This tube leads gas from a hose into a vacuum pump, and shuts if oil rises. Heights are from the top of the compressed gasket on the pump's roof.

- Hose: 30 mm bore, pushed on from above.
- Roof: 33 mm opening, two M4 threads 21.5 mm either side of centre. The roof may sit slightly off centre.
- Pump socket: 32 mm bore, from −35.8 to −48.8, sealed by an O-ring 28.5 × 2. A 1 mm plate lies on its floor.
- Float: a 20 mm ball rests with its centre at −38.1 and must close on an O-ring 16 × 2.5 after about 10 mm of rise.
- Screen: 24.7 mm disc, 1 mm thick, removable from above, held by a DIN 472 circlip for a 25 mm bore.
- A 48 mm canister stands 58 mm away, centre to centre.
- Vacuum to 1.3 Pa, with water vapour and oil.
- 3,000 a year.

Every feature but the two screw holes is round about one axis, so I turn it from free-cutting steel and nickel-plate it against damp gas.

Only the pump's socket may centre it. The lower end is 31.9 mm, while the M4 screws pass 4.8 mm holes in a 56 mm flange. The vacuum pulls the tube down with about 80 N, so two screws are enough.

The lower O-ring groove has a 29 mm root. In the 32 mm socket that leaves 1.5 mm for 2 mm cord, a 25% squeeze. The end stops 0.8 mm above the float's plate, so it can't bottom there.

The float has a 26 mm chamber. Above it a groove 2 mm wide grips the 2.5 mm cord of the seat ring, centred at −22, which gives the ball 9.7 mm of rise. The throat there is 17 mm, and the ring's own 16 mm is the narrowest point.

The screen lies on a 22 mm ledge level with the flange's underside, with the circlip groove just above it. The spigot has a 25 mm bore and a 30 mm bead over a 28 mm neck, so a clamped hose can't slide off.

The part in CadQuery (millimetres):

```python
"""Inlet."""

import cadquery as cq

AXIS = 105
SQUEEZED = 0.8
PLAY = 0.05
STACK_TOP = 48
CASE_TOP = 83
ROOF = AXIS + CASE_TOP
PORT_Z = ROOF + SQUEEZED
INLET_D = 30
INLET_BORE = 25
INLET_H = 46
INLET_FLANGE_D, INLET_FLANGE_T, INLET_SCREWS = 56, 4, [(0, -21.5), (0, 21.5)]
INLET_SINK = 2.2  # flush heads in wide holes, so that only the pump's socket centres the inlet
SOCKET_D = 32
SOCKET_L = 13
FLOAT_ROOM = 26
SEAT_D = 16
SEAT_CORD = 2.5
SEAT_LIP = 19.5
SEAT_Z = -22
SEAT_GROOVE = (SEAT_D + 2 * SEAT_CORD, SEAT_Z - 1, 2)
REST_T = 1
SCREEN_Z, SCREEN_T, SCREEN_LEDGE = 0, 1, 22
SCREEN_CLIP = (26.2, SCREEN_Z + SCREEN_T, 1.3)
REST_Z = AXIS + STACK_TOP - SOCKET_L
INLET_DROP = PORT_Z - REST_Z - REST_T - 0.8  # clear of the plate under the float, even if the roof sits a little low
INLET_GROOVE = (29, 4 - INLET_DROP, 2.65)  # root, start and width, for an O-ring of 2 mm cord

INLET_LOWER = [(SOCKET_D / 2 - 0.6, -INLET_DROP), (SOCKET_D / 2 - PLAY, 1.5 - INLET_DROP), (SOCKET_D / 2 - PLAY, 0), (INLET_FLANGE_D / 2, 0)]
INLET_UPPER = [(INLET_FLANGE_D / 2, INLET_FLANGE_T - 1), (INLET_FLANGE_D / 2 - 1, INLET_FLANGE_T), (INLET_D / 2 - 0.5, INLET_FLANGE_T),
               (INLET_D / 2 - 1, INLET_FLANGE_T + 0.5), (INLET_D / 2 - 1, INLET_H - 20), (INLET_D / 2, INLET_H - 17), (INLET_D / 2, INLET_H - 3), (INLET_D / 2 - 1, INLET_H)]
INLET_CHAMBER = [(FLOAT_ROOM / 2, -INLET_DROP), (FLOAT_ROOM / 2, SEAT_Z - 5), (SEAT_LIP / 2, SEAT_Z - 2), (SEAT_LIP / 2, SEAT_Z), (SEAT_D / 2 + 0.5, SEAT_Z)]
INLET_THROAT = [(SEAT_D / 2 + 0.5, SEAT_Z + 3), (SCREEN_LEDGE / 2, SEAT_Z + 3.9), (SCREEN_LEDGE / 2, SCREEN_Z), (INLET_BORE / 2, SCREEN_Z), (INLET_BORE / 2, INLET_H)]


def groove(root, z, width):
    return cq.Workplane("XY", origin=(0, 0, z)).circle(root / 2 + 2).circle(root / 2).extrude(width)


def inner_groove(d, z, width):
    return cq.Workplane("XY", origin=(0, 0, z)).circle(d / 2).extrude(width)


result = (
    cq.Workplane("XZ")
    .polyline(INLET_LOWER + INLET_UPPER + (INLET_CHAMBER + INLET_THROAT)[::-1])
    .close()
    .revolve(360, (0, 0, 0), (0, 1, 0))
    .cut(groove(*INLET_GROOVE))
    .cut(inner_groove(*SEAT_GROOVE))
    .cut(inner_groove(*SCREEN_CLIP))
    .copyWorkplane(cq.Workplane("XY", origin=(0, 0, INLET_FLANGE_T)))
    .pushPoints(INLET_SCREWS)
    .cboreHole(4.8, 8.5, INLET_SINK, INLET_FLANGE_T + 1)
)
```
